The hinge pins of a spraying drone's arms have a hexagon socket in the head. Dirt and dried chemicals fill it and creep into the bearing. We need a cover for the head, 60,000 a year.

- The head is 11.94 mm in diameter and stands 4.9 mm proud of a flat, machined ear.
- The ear's rounded end has a 13 mm radius about the pin.
- Toward the arm's axis, the ear's machined flat ends 13 mm from the pin's axis. Beyond that the casting stands 0.5 to 0.7 mm higher beside the pin.
- A locking sleeve begins 23 mm from the pin's axis; stay clear of it.
- The pin may turn a little as the arm folds, and the cover must not bind on the ear.
- It goes on and comes off by hand, without tools, and stays on in flight and under a hose.

The cover must grip a plain round head and come off by hand, which suits a soft part. I press it in EPDM, which stands weather and washing.

An inner collar has a bore of 11.34 mm, 0.6 mm under the head, and holds by its own stretch. Its mouth is flared to start easily. A ledge inside stops on top of the head, so the cap always sits at the same depth.

Round the collar is a domed skirt, 30 mm across, whose top stands 8 mm above the ear's face. It overhangs the ear's rounded end by 2 mm and stays 8 mm clear of the sleeve. The skirt ends 1.2 mm above the ear's face, so that the cap can turn with the pin. Toward the arm's axis it reaches 2 mm past the machined flat, over the cast step of up to 0.7 mm. An edge at 0.6 mm would rub there by 0.1 mm; this one clears the step by 0.5 mm. That gap makes it a splash cover and not a seal. The space between collar and skirt is hollow, which saves rubber and lets the collar stretch.

The model, in CadQuery:

```python
"""Pivot cap."""

import cadquery as cq

PIN_HEAD_H = 11
EAR_T = 6
TONGUE_HALF = 16
BUSH_D = 12
BUSH_FLANGE = 2
PIN_SEAT = TONGUE_HALF + BUSH_FLANGE
SLOT_HALF = PIN_SEAT + 0.1
EAR_OUT = SLOT_HALF + EAR_T
PIVOT_CAP_D, PIVOT_CAP_H = 30, 8

PIN_HEAD_R = BUSH_D / 2 - 0.03


def make_pivot_cap():
    """Its skirt ends high enough to turn over the cast step beside the ear's flat."""
    r, grip, head = PIVOT_CAP_D / 2, PIN_HEAD_R - 0.3, PIN_SEAT + PIN_HEAD_H - EAR_OUT
    shoulder = (r - 0.6, PIVOT_CAP_H - 0.8)
    hollow = (r - 2.1, PIVOT_CAP_H - 2.4)
    points = [
        (0, PIVOT_CAP_H),
        shoulder,
        (r, 1.2),
        (r - 1.6, 1.2),
        hollow,
        (grip + 1.5, PIVOT_CAP_H - 2.1),
        (grip + 1.3, 0.5),
        (grip + 0.4, 0.5),
        (grip, 1),
        (grip, head),
        (grip - 0.8, head),
        (grip - 0.9, PIVOT_CAP_H - 2),
        (0, PIVOT_CAP_H - 1.7),
    ]
    profile = (
        cq.Sketch()
        .polygon(points + points[:1])
        .vertices(cq.selectors.NearestToPointSelector((*shoulder, 0)))
        .fillet(3)
        .reset()
        .vertices(cq.selectors.NearestToPointSelector((*hollow, 0)))
        .fillet(1.4)
        .reset()
    )
    return cq.Workplane("XZ").placeSketch(profile).revolve(360, (0, 0, 0), (0, 1, 0))


result = make_pivot_cap()
```
